This piece carries the lower end of a coil spring in a prosthetic knee and passes its force to an adjusting screw. The fitter turns that screw under load, and the spring should not wind up with it.

Take the screw's flat end as datum. It is an M12 steel set screw, with a flat about 10.8 mm across. The spring above is 15.5 mm outside, of 2 mm wire, with ground ends. Both stand in an aluminium tube of 16.5 mm bore, and the spring must stay clear of its wall. Between screw and spring there is at most 3 mm to spend.

The force runs from about 70 to 195 N, once per step. Some sweat may get in. The quantity is 1,500 a year.

The screw has to turn against the seat under spring load, so I want a metal that slides on steel without seizing. Brass C360 does, resists sweat and turns quickly from bar.

The flange is 2 mm thick. The spring bears on a 13.5 mm circle and the screw's flat ends at 10.8 mm, so the overhang is 1.35 mm. At 195 N that bends the flange with only about 12 MPa, so thickness is set by handling and not by strength.

It is 16.2 mm across. That covers the spring's end and leaves 0.15 mm to the tube all round, so the tube centres the seat, which the screw's flat end cannot do.

An 11 mm pilot, 3 mm high, enters the spring's 11.5 mm inside to keep it off the wall. The seat can slide 0.15 mm sideways on the screw and the spring 0.25 mm on the pilot, 0.4 mm together, and the spring has 0.5 mm to the wall, so it stays 0.1 mm clear. With a flange of 15.7 mm, just wider than the spring, the two shifts would come to 0.4 + 0.25 = 0.65 mm, and the spring could rub. Flange and pilot are turned to ±0.05 mm on diameter, which takes at most 0.05 mm of the clearance. A 0.6 mm chamfer lets the coil find it during blind assembly.

The model, in CadQuery:

```python
"""Spring seat."""

import cadquery as cq

SPRING_D = 15.5
SPRING_SEAT_T, SPRING_PILOT_D, SPRING_PILOT = 2, 11, 3


def turned(*points):
    """The round piece with the half section (radius, z)."""
    return cq.Workplane("XZ").polyline(points).close().revolve(360, (0, 0), (0, 1))


def spring_seat_section():
    r, pilot, top = SPRING_D / 2 + 0.35, SPRING_PILOT_D / 2, SPRING_SEAT_T + SPRING_PILOT  # the tube centres the flange
    return [(0, top), (pilot - 0.6, top), (pilot, top - 0.6), (pilot, SPRING_SEAT_T), (r, SPRING_SEAT_T), (r, 0), (0, 0)]


result = turned(*spring_seat_section())
```
